A rocker passes the motion of a switch's handle to its spring mechanism. It must let the mechanism snap over ahead of the handle.

Datum: the rocker's pivot, a 6 mm journal along x; y to the rear, z up.

- Input: a vertical 7 mm pin, hanging from z = 62 to 38, swings on a 70 mm radius about a vertical axis 84 mm to the left of the rocker. It goes from y = −35 (OFF) to 35 (ON), with up to 200 N along its arc.
- Output: a 7 mm pin along x travels from y = 2.2, z = −79.9 (OFF) to y = −41.8, z = −34.3 (ON), on a 42 mm radius about y = 0, z = −38. It turns 98° about that axis; the mechanism's spring passes dead centre 67° from OFF, and the contacts meet or part 19° beyond dead centre.
- A rivet with a 5 mm shank, 17 mm from the pivot, works a hook. With the rocker in mid-swing it lies 36° above the rearward horizontal.
- A fixed plate stands 1.7 mm to the left, up to z = 32; behind y = 48 it rises to z = 64.

The output pin turns the rocker by 52°, so I let it lean 26° each way from upright. Its distance from the pivot changes from 80 to 54 mm, and a long slot in the lower arm allows for that.

At the top, a flange bends to the left above the fixed plate and ends in two prongs, 54 mm above the pivot. The handle's pin moves 70 mm, but the prongs only about 47. The difference, the pin's own diameter and the prongs' tilt give a gap of 34 mm. That leaves 27 mm of free room. Toward ON, the spring can throw the mechanism right over in it without dragging the handle along. Toward OFF the throw is longer: the contacts part ahead of the hand, but over the rocker's last 8° the rear prong catches the pin and drags it along by up to 8 mm.

The notch is deep enough for the pin's arc and clears it by 1 mm. Each prong is 8 mm wide. At the ends of the swing the pin bears 14 mm out. Its arc runs 30° off the y direction there, so it presses on the prong with 200 / cos 30° = 231 N, and the flange leans 26° to that push. Across the prong's width this gives 231 × cos 26° × 14 / (2.28 × 8² / 6) = 120 MPa, and through its thickness 231 × sin 26° × 14 / (8 × 2.28² / 6) = 205 MPa, together about 325 MPa. S235 yields at 235 MPa, so prongs of that steel would bend. I chose S355, which yields at 355 MPa and leaves 9% in hand. A 5 mm prong would reach about 630 MPa, too much for either.

It is laser-cut from 2.28 mm S355, bent once and zinc plated. The bend's inside radius is 3.5 mm, to suit that steel.

The model, in build123d:

```python
"""Fork. A rocker, drawn upright, in mid-swing. The handle's pin is free between its prongs for 50 degrees of the output pin's arc, so the spring throws the contacts ahead of the hand."""

from math import atan2, cos, degrees, hypot, radians, sin
from build123d import *

def swing(radius, angle):
    """(y, z) of a point that has swung forward from upright about the origin."""
    return -radius * sin(radians(angle)), radius * cos(radians(angle))


def polar(radius, angle):
    return radius * cos(radians(angle)), radius * sin(radians(angle))


PLATE = 2.28
PLATE_RADIUS = 3.5  # inside bend radius in S355
PLAY = 0.2
SHANK = 5
SHORT_COLLAR = 1.6
JOURNAL_D = 6
RUNNER_D = 7
PIVOT_X = -20
HANDLE_SWING = 60
ARM_RADIUS = 70
STROKE = 2 * ARM_RADIUS * sin(radians(HANDLE_SWING / 2))
ARM_PIN = polar(ARM_RADIUS, -HANDLE_SWING / 2)
FRAME_X = 60
CAM_SWING = 98
CAM_RADIUS, CAM_START = 42, 183
CAM_PINS = [swing(CAM_RADIUS, CAM_START - turn) for turn in (0, CAM_SWING)]  # at OFF and at ON, from the output pin's axis, 38 below the rocker's pivot
FORK_X, FORK_ROW, FORK_ARM = FRAME_X + PLATE + SHORT_COLLAR + PLAY / 2, 38, 54
FORK_ANGLES = [degrees(atan2(-y, FORK_ROW - z)) for y, z in CAM_PINS]
FORK_LEAN = (FORK_ANGLES[1] - FORK_ANGLES[0]) / 2  # each way from upright
FORK_GAP = (STROKE + RUNNER_D + PLAY - (2 * FORK_ARM - PLATE) * sin(radians(FORK_LEAN))) / cos(radians(FORK_LEAN))
HOOK_PIVOT = (75, 92)
HOOK_CRANK = 17
HOOK_BEARING = degrees(atan2(HOOK_PIVOT[1] - FORK_ROW, HOOK_PIVOT[0]))  # from the fork's pivot


def outline(*corners):
    """A closed outline; a corner is (x, y), or (x, y, radius)."""
    with BuildSketch() as sketch:
        Polygon(*[c[:2] for c in corners], align=None)
        for x, y, radius in (c for c in corners if len(c) == 3):
            fillet(sketch.vertices().sort_by_distance((x, y, 0))[0], radius)
    face = sketch.face()
    return face if face.normal_at().Z > 0 else -face


def fold(plane, path, t, length, radius=None):
    """Adds bent sheet: path is its middle line on the plane, radius the inside one (or one for each bend)."""
    radii = radius if isinstance(radius, list) else [radius or t] * (len(path) - 2)
    points, corners = [Vector(p) for p in path], []
    for way in (1, -1):  # out along one face, back along the other
        normals = [(b - a).normalized().cross(Vector(0, 0, 1)) for a, b in zip(points[::way], points[::way][1:])]
        for point, a, b, r in zip(points[::way], normals[:1] + normals, normals + normals[-1:], [0, *radii, 0][::way]):
            x, y, _ = point + (a + b) * t / 2 / (1 + a.dot(b))
            corners.append((x, y, r + t * (a.cross(b).Z > 0)) if r else (x, y))
    extrude(plane * outline(*corners), amount=length, dir=plane.z_dir)


def holes(points, d):
    with Locations(*points):
        Circle(d / 2, mode=Mode.SUBTRACT)


def slot(start, end, width):
    SlotCenterPoint((Vector(start) + Vector(end)) / 2, end, width, mode=Mode.SUBTRACT)


half, bend, down = FORK_GAP / 2 + 8, FORK_ARM - PLATE / 2 - PLATE_RADIUS, 180 - FORK_ANGLES[0] - FORK_LEAN
far, near = [hypot(y, FORK_ROW - z) for y, z in CAM_PINS]
tip, root = PIVOT_X + ARM_PIN[0] - 2.5 - FORK_X, PIVOT_X + ARM_RADIUS + RUNNER_D / 2 + 1 - FORK_X
with BuildPart() as fork:
    with BuildSketch(Plane.YZ):
        Circle(12)
        add(outline((-12, 0), (12, 0), (half, bend - 12, 10), (half, bend), (-half, bend), (-half, bend - 12, 10)))
        for end in (swing(far, down), polar(HOOK_CRANK, HOOK_BEARING)):
            SlotCenterPoint(Vector(end) / 2, end, 20)
        slot(swing(near - 0.5, down), swing(far + 0.5, down), RUNNER_D + PLAY)
        holes([(0, 0)], JOURNAL_D + PLAY)
        holes([polar(HOOK_CRANK, HOOK_BEARING)], SHANK + PLAY)
    extrude(amount=PLATE)
    fold(Plane.XZ.offset(-half), [(PLATE / 2, bend - 5), (PLATE / 2, FORK_ARM), (tip, FORK_ARM)], PLATE, 2 * half, PLATE_RADIUS)
    with BuildSketch(Plane.XY.offset(FORK_ARM)):
        with Locations((root, 0)):
            RectangleRounded(30, FORK_GAP, 2, align=(Align.MAX, Align.CENTER))
    extrude(amount=PLATE, both=True, mode=Mode.SUBTRACT)

result = fork.part
```
